Most electrical units of a robot's control cabinet are wired on the bench on one panel, which then goes in through the door. Datum: the panel's middle line and its lower pair of supports, seen from the door.

- Supports: M6 spacers at ±138, at 0 and 860 mm up.
- Door opening: 310 wide, from 62 below the datum to 902 above.
- M4 screws on the middle line: mounting rail at −13 and 299; servo drive at 318 and 482; power supply at 498 and 672; controller at 688 and 862.
- Earth connection, M4, at 90 left, 10 up, in good contact with the panel.
- Behind the panel a cable socket's nut and wires need a 40 mm way through at 100 right, 455 up.
- Units weigh 10 kg together.
- 200 a year.

The earth connection decides the finish. Paint would have to be scraped off under it, so I use galvanised DX51D sheet and leave it bare.

The units are screwed on from the front while the panel lies on the bench, and later exchanged in the cabinet, where no one reaches behind. Their holes are therefore tapped. In 4 mm sheet an M4 thread has more than five turns, so no nuts or inserts are needed.

At 300 mm wide the panel passes the 310 mm door opening straight on. At 896 mm high it runs a little past the outermost screws at both ends and stays inside the opening.

Laser cutting makes the outline, the 40 mm way for the socket and four 6.6 mm holes for the spacer screws in one go. The nine threads follow in a jig. There are no bends, so the panel lies flat for wiring.

The model, in build123d:

```python
"""Backplate, seen from the door: x points right and y up. Heights count from the floor, so the lower pair of supports, the datum, is at y = 165. The back face is z = 0."""

from dataclasses import dataclass
from build123d import *

PITCH = {3: 0.5, 4: 0.7, 5: 0.8, 6: 1, 8: 1.25, 10: 1.5, 12: 1.75, 16: 2}
CLEARANCE = {3: 3.4, 4: 4.5, 5: 5.5, 6: 6.6, 8: 9, 10: 11, 12: 13.5}
CAP_HEAD = {3: (5.5, 2.5), 4: (7, 3), 5: (8.5, 4), 6: (10, 5), 8: (13, 6), 10: (16, 8), 12: (18, 10)}  # ISO 4762: head, key
SUNK_HEAD, SUNK_BELOW = 2.24, 0.3  # ISO 10642: head in diameters, and how far it lies under the face
ARM_SOCKET_AT = (100, 620)
BACKPLATE = (300, 4)
BACKPLATE_Z = (144, 1040)
SPACER_AT = ((138, 165), (138, 1025))
DIN_RAIL_Z = (146, 470)  # EN 60715, 35 x 7.5
PLATE_GEAR = {"Lift drive": (50, 150, 170, (565,)), "Supply 48 V": (64, 160, 280, (750,)), "Controller": (46, 160, 245, (940,))}
UP, DOWN = Vector(0, 0, 1), Vector(0, 0, -1)
BELOW = (Align.CENTER, Align.CENTER, Align.MAX)


def both_sides(points, z=0):
    return [Vector(side * x, y, z) for x, y in points for side in (-1, 1)]


def inward(point):
    return Vector(-point.X, -point.Y, 0).normalized()


@dataclass(frozen=True, eq=False)
class Drilling:
    """A hole from at along a direction: drilled to d and depth, then tapped, reamed, countersunk or counterbored."""

    at: Vector
    along: Vector
    d: float
    depth: float
    tap: float = 0
    tap_depth: float = 0
    pitch: float = 0
    sink: float = 0
    counterbore: tuple = ()
    ream: bool = False

    def moved(self, place):
        at = (place * Pos(self.at)).position
        return Drilling(**{**vars(self), "at": at, "along": (place * Pos(self.at + self.along)).position - at})

    def seat(self, lift=0):
        """Where a screw's head bears, lift above the mouth."""
        below = self.counterbore[1] if self.counterbore else SUNK_BELOW if self.sink else 0
        return Plane(self.at + self.along * (below - lift), z_dir=-self.along).location


def tapped(points, along, m, depth, through=False, pitch=0):
    pitch = pitch or PITCH[m]
    return [Drilling(Vector(p), Vector(along or inward(p)), round(m - pitch, 1), depth if through else depth + 3 * pitch, m, depth, pitch) for p in points]


def plain(points, along, d, depth, **more):
    return [Drilling(Vector(p), Vector(along or inward(p)), d, depth, **more) for p in points]


def passing(points, along, m, depth, sunk=False, counterbore=0):
    return plain(points, along, CLEARANCE[m], depth, sink=round(SUNK_HEAD * m + 2 * SUNK_BELOW, 2) if sunk else 0, counterbore=(CAP_HEAD[m][0] + 0.5, counterbore) if counterbore else ())


def drill(*patterns):
    """Cuts patterns of like holes from the part being built."""
    for holes in patterns:
        first = holes[0]
        with Locations(*[Plane(hole.at, z_dir=-hole.along) for hole in holes]):
            if first.sink:
                with Locations((0, 0, 1)):
                    Cone(first.d / 4, first.sink / 2 + 1, first.sink / 2 + 1 - first.d / 4, rotation=(0, 0, 45), align=BELOW, mode=Mode.SUBTRACT)
            if first.tap_depth < first.depth:
                Cylinder(first.d / 2, first.depth, align=BELOW, mode=Mode.SUBTRACT)
            if first.tap:
                Cylinder(first.tap / 2, first.tap_depth, align=BELOW, mode=Mode.SUBTRACT)
            if first.counterbore:
                Cylinder(first.counterbore[0] / 2, first.counterbore[1], align=BELOW, mode=Mode.SUBTRACT)


EARTH_STUD = Vector(-90, 175)


def gear_points(name):
    """The screws through the two ears of a unit on the backplate, about its middle."""
    return [Vector(0, side * (PLATE_GEAR[name][1] / 2 + 7)) for side in (-1, 1)]


DIN_POINTS = [Vector(0, DIN_RAIL_Z[0] + 6), Vector(0, DIN_RAIL_Z[1] - 6)]
BACKPLATE_THREADS = tapped([p + UP * BACKPLATE[1] for p in [*DIN_POINTS, EARTH_STUD, *(q + Vector(0, gear[3][0]) for name, gear in PLATE_GEAR.items() for q in gear_points(name))]],
                           DOWN, 4, BACKPLATE[1], through=True)

with BuildPart() as plate:
    with BuildSketch():
        with Locations((0, sum(BACKPLATE_Z) / 2)):
            RectangleRounded(BACKPLATE[0], BACKPLATE_Z[1] - BACKPLATE_Z[0], 5)
        with Locations(ARM_SOCKET_AT):
            Circle(20, mode=Mode.SUBTRACT)
    extrude(amount=BACKPLATE[1])
    drill(passing(both_sides(SPACER_AT), UP, 6, BACKPLATE[1]), BACKPLATE_THREADS)

result = plate.part
```
